Close the open outer end of a drone's aluminium motor mount, which houses a speed controller and relies on the propeller's downwash for cooling. From the arm's axis the end face is 41 mm wide between 24 mm above and 10 mm below, and 34 mm wide from there to 20 mm below, with M2.5 threads at 17.5 mm each side, 14 mm above and 5.5 mm below. The motor's rim overhead, its underside level with the mount's top, reaches 18 mm beyond that face, and nothing may stick out past it; the cap meets rain and knocks, and 600 a year are needed.

The cap is both a door and a radiator, so it is milled from 6061-T6 and anodised, and the mount's heat flows into it through the screwed joint. A plain plastic lid would close the hole but add no cooling.

The plate is 2.5 mm thick and covers the mount's end, with a slope where the mount steps in. Three vertical fins, 3 mm thick and 9.5 mm apart, stand in line with the downwash. They rise from 1 mm at the bottom to 13 mm at the top, so the furthest point is 15.5 mm from the mount's face and stays behind the motor's rim. The rim takes the knocks but also shades the fins, so the cooling is to be tested. The fins' sides add 6 × 306 = 1,840 mm², about as much again as the plate's own face.

Four 2.9 mm holes take the M2.5 screws. The outer fins end 11 mm from the centre, which leaves the screw heads at 17.5 mm free for a key.

Plate and fins end 23.7 mm above the arm's axis, 0.3 mm under the motor's rim. At 24 mm, just where the rim begins, the cap would have no gap: with 0.2 mm of tolerance each on cap and mount it can sit 0.4 mm too high, and the holes give only 0.2 mm. Gap and holes together give 0.5 mm. That leaves a slit under the rim where rain could get in to the controller, so the plate's top edge is coated with neutral-cure silicone sealant as the cap is fitted, and again each time it has been off. The motor's drain holes, above the plate's top corners, are wiped clear of it.

The model, in FreeCAD:

```python
"""End cap. Lies on its back: y is the mount's height."""

import FreeCAD as App
import Part
from FreeCAD import Vector

CLEAR = {2.5: 2.9, 3: 3.4, 4: 4.5, 5: 5.5}
MOUNT_HALF = 20.5
MOUNT_TOP = 24
CAP_TOP = MOUNT_TOP - 0.3  # goes in under the motor's rim; the slit is sealed with silicone
MOUNT_LOW = -20
MOUNT_STEP_Z = -10
MOUNT_KEEL = 17
CAP_T = 2.5
FIN_T = 3
FIN_PITCH = 9.5
FIN_LOW = 1
FIN_HIGH = 13
CAP_SCREWS = [(y, z) for z in (14, -5.5) for y in (17.5, -17.5)]


def prism(points, direction):
    return Part.Face(Part.makePolygon(points + points[:1])).extrude(direction)


def cap_outline():
    return [
        Vector(-MOUNT_KEEL, MOUNT_LOW, 0),
        Vector(MOUNT_KEEL, MOUNT_LOW, 0),
        Vector(MOUNT_HALF, MOUNT_STEP_Z, 0),
        Vector(MOUNT_HALF, CAP_TOP, 0),
        Vector(-MOUNT_HALF, CAP_TOP, 0),
        Vector(-MOUNT_HALF, MOUNT_STEP_Z, 0),
    ]


cap = prism(cap_outline(), Vector(0, 0, CAP_T))

fins = []
for k in (-1, 0, 1):
    x = k * FIN_PITCH - FIN_T / 2
    profile = [
        Vector(x, MOUNT_LOW, CAP_T),
        Vector(x, CAP_TOP, CAP_T),
        Vector(x, CAP_TOP, CAP_T + FIN_HIGH),
        Vector(x, MOUNT_LOW, CAP_T + FIN_LOW),
    ]
    fins.append(prism(profile, Vector(FIN_T, 0, 0)))
cap = cap.multiFuse(fins).removeSplitter()

holes = [Part.makeCylinder(CLEAR[2.5] / 2, CAP_T + 2, Vector(x, y, -1)) for x, y in CAP_SCREWS]
cap = cap.cut(holes)

result = cap
Part.show(result)
```
